Inside a motor's holding brake, a disc turns with the shaft and is pinched between two steel faces when power fails. We need its core, the part that carries the friction material. It slides on a sintered hub, 36 mm square with 6 mm corner radii, and must float along it freely while still passing on 13 N m.

Friction compound will be moulded on both sides as a ring from 54 to 71 mm diameter and faced to 6 mm in total, with 2 mm of compound wanted on each side. The compound must not come loose through heat or torque. The shaft reaches 3000 rpm. Yearly need: 20,000.

Two linings of 2 mm in a total of 6 mm leave 2 mm for the core. I blank it from C45 sheet, harder than mild steel where the hub's corners bear: 13 N m puts at least 13,000 / (4 x 12) = 270 N near the end of each flat.

A stamped edge is too rough to slide on, so the square is milled, to 36.15 mm. The 0.15 mm of play takes up the scatter of the sintered hub and lets the disc float. It also lets the disc rock by about 0.7 degrees, which I accept.

The outside is 68 mm, so the compound closes round the rim with 1.5 mm to spare. Twelve 3 mm holes at 30 mm radius let it flow through and tie both faces together.

CAD program (CadQuery, mm):

```python
"""Brake disc. Its milled square lies along x and y, and floats on the hub's sintered flats."""

import cadquery as cq

DISC_T = 2
DISC_D = 68
DISC_HOLE = 3
DISC_HOLE_R = 30
DISC_HOLES = 12
HUB_W = 36
HUB_R = 6
HUB_PLAY = 0.15


def hub(play=0):
    """The hub's square, wider by `play`."""
    return (
        cq.Workplane("XY")
        .rect(HUB_W + play, HUB_W + play)
        .extrude(DISC_T)
        .edges("|Z")
        .fillet(HUB_R + play / 2)
    )


disc = (
    cq.Workplane("XY")
    .circle(DISC_D / 2)
    .polarArray(DISC_HOLE_R, 0, 360, DISC_HOLES)
    .circle(DISC_HOLE / 2)
    .extrude(DISC_T)
    .cut(hub(HUB_PLAY))
)

result = disc
```
